Electric leads run through a drone's arm, a carbon tube 35 mm outside and 31 mm inside. At both ends they would chafe on the cut edge. Please design a guard for the tube's end.

Measure from the tube's end face, inward. An M3 screw comes through the wall at 10 mm, and its tip stops 14.5 mm from the tube's axis; the leads must not touch it. The guard's angle in the tube is not controlled. Outside, the tube sits in a 35.1 mm bore that ends in a flat lip with a 25 mm opening, 1 mm beyond the tube's end.

Through it go two leads of 3.5 mm, one of 2 mm and one of 1.4 mm, with vibration at 40 to 80 Hz. It has to stay in place while the arm is handled loose. 960 a year.

It is a sleeve turned from acetal bar: smooth, tough, no burrs against insulation, and quick on a bar lathe at 960 a year.

The body is 31.08 mm across, a light press in the 31 mm tube, and 16 mm long, so it reaches well past the screw. A 0.8 mm chamfer starts it. A rim of 34 mm covers the cut edge. It is 1 mm thick, which just fills the gap to the lip, and it stays clear of the 35.1 mm bore.

The screw's tip stands 1 mm inside the tube's wall. A groove 4 mm wide and 28 mm across, centred at 10 mm, gives it room with 0.5 mm to spare. As the groove runs all round, the plug can go in at any angle. It leaves 1.5 mm of plastic between tip and leads.

The 25 mm bore matches the opening in the lip, so the leads meet no step there. Its inner end stands 3 mm in from the tube's wall, and the vibrating leads would chafe on a sharp corner there, so it is rounded to a 1 mm radius.

The part in CadQuery (millimetres):

```python
"""Tube plug. Pressed in up to its rim. It keeps the leads off the tube's edge and off the screw, whose tip enters the groove at any angle."""

import cadquery as cq

LEAD_IN = 0.8
ARM_D, ARM_WALL = 35, 2
TUBE_SCREW_IN = 10
LEAD_BORE = 25  # the leads' way through, as wide as the opening in the lip
BORE_ROUND = 1  # at the bore's inner end, where the leads would chafe on a corner
PLUG_L, PLUG_RIM, PLUG_PRESS, PLUG_GROOVE_D, PLUG_GROOVE_W = 16, 1, 0.08, 28, 4
PLUG_D, PLUG_RIM_D = ARM_D - 2 * ARM_WALL + PLUG_PRESS, ARM_D - 1

PLUG_GROOVE = (TUBE_SCREW_IN - PLUG_GROOVE_W / 2, TUBE_SCREW_IN + PLUG_GROOVE_W / 2)

r, bore, groove, c = PLUG_D / 2, LEAD_BORE / 2, PLUG_GROOVE_D / 2, LEAD_IN

result = (
    cq.Workplane("XZ")
    .polyline([
        (bore, -PLUG_RIM), (PLUG_RIM_D / 2, -PLUG_RIM), (PLUG_RIM_D / 2, 0), (r, 0),
        (r, PLUG_GROOVE[0]), (groove, PLUG_GROOVE[0]), (groove, PLUG_GROOVE[1]), (r, PLUG_GROOVE[1]),
        (r, PLUG_L - c), (r - c, PLUG_L), (bore, PLUG_L),
    ])
    .close()
    .revolve(360, (0, 0), (0, 1))
    .faces(">Z")
    .edges(cq.selectors.RadiusNthSelector(0))
    .fillet(BORE_ROUND)
)
```
